Two sprung hooks latch an obturator's cap to a surgical port, so that the blunt rod cannot slide back. With two obturators in a set, we need 4,000 hooks a year.

Datum: the hook's 2 mm pivot pin; x outward from the cap's axis, y toward the tip.
- The cap gives a slot 3.2 mm wide at its narrowest. Its floor ends at x = −2.5 mm, y = 14.5 mm; the mould's draft takes it down to x = −2.75 mm at y = −11 mm.
- The port's rim reaches out to x = −3.25 mm, with its underside at y = 29 mm when the port's single-use seal cap, 7 mm high, lies between cap and port. Below it a groove, 10.5 mm long, goes in to x = −4.8 mm.
- A spring at y = −8 mm pushes outward with about 5 N and meets the hook near x = −0.3 mm.

The hook must snap over the rim when the cap is pushed on, and open under finger and thumb. The pair holds 10 N. It is washed and steamed at 134 °C.

Everything happens in one plane, so the hook is a flat rocker: laser cut from 3 mm 304 sheet, loose in the 3.2 mm slot. Only the pivot hole is drilled, to 2.1 mm. Tumbling takes the sharp edges off.

The barb's holding face lies at y = 29 mm. Its point reaches x = −4.7 mm, just clear of the groove's floor, and overlaps the rim by 1.45 mm. Ahead of it a slope runs out to y = 33 mm, which lifts the hook over the rim.

At rest the arm lies on the slot's floor near the cap's end. The thumb end stands 2.5 mm off the same floor, so that its tip lands there after 13.3° (the program's 12° leaves out the floor's draft); the barb has then moved 29 × sin 13.3° = 6.7 mm.

The rim pulls about 4 mm inside the pin and tends to open the hook: 5 N × 4 mm = 20 N mm. The spring answers with 5 N × 8 mm = 40 N mm, so it stays shut.

The model, in CadQuery:

```python
"""Obturator hook."""

from math import cos, radians, sin
import cadquery as cq

CAP_L = 28
OBTURATOR_PIVOT = 13.5
OBTURATOR_HOOK = (12, 33)
HOOK_X, HOOK_T, HOOK_SEAT, HOOK_SWING, HOOK_BARB, THUMB_PROUD = 16.5, 3, 14, 12, 11.8, 2.5

WING_X = 19
thumb = OBTURATOR_HOOK[0] - 1
reach = OBTURATOR_HOOK[1]
rest = CAP_L - OBTURATOR_PIVOT

seat, barb = HOOK_SEAT - HOOK_X, HOOK_BARB - HOOK_X
back = (seat + thumb * sin(radians(HOOK_SWING))) / cos(radians(HOOK_SWING))

# (u, v) corners; a third number rounds that corner
corners = [(back, -thumb), (WING_X + THUMB_PROUD - HOOK_X, -thumb, 0.8), (3, 0, 8), (0.8, reach, 0.6), (-1.5, reach), (barb, reach - 3.5),
           (barb, reach - 4), (-1.5, reach - 4), (seat, rest + 1), (seat, rest - 1.5), (-2.1, 0), (back, -4)]

hook = (
    cq.Workplane("XY")
    .polyline([c[:2] for c in corners]).close()
    .moveTo(0, 0).circle(1.05)
    .extrude(HOOK_T)
)
for corner in corners:
    if len(corner) > 2:
        u, v, radius = corner
        hook = hook.edges(cq.selectors.NearestToPointSelector((u, v, HOOK_T / 2))).fillet(radius)

result = hook
```
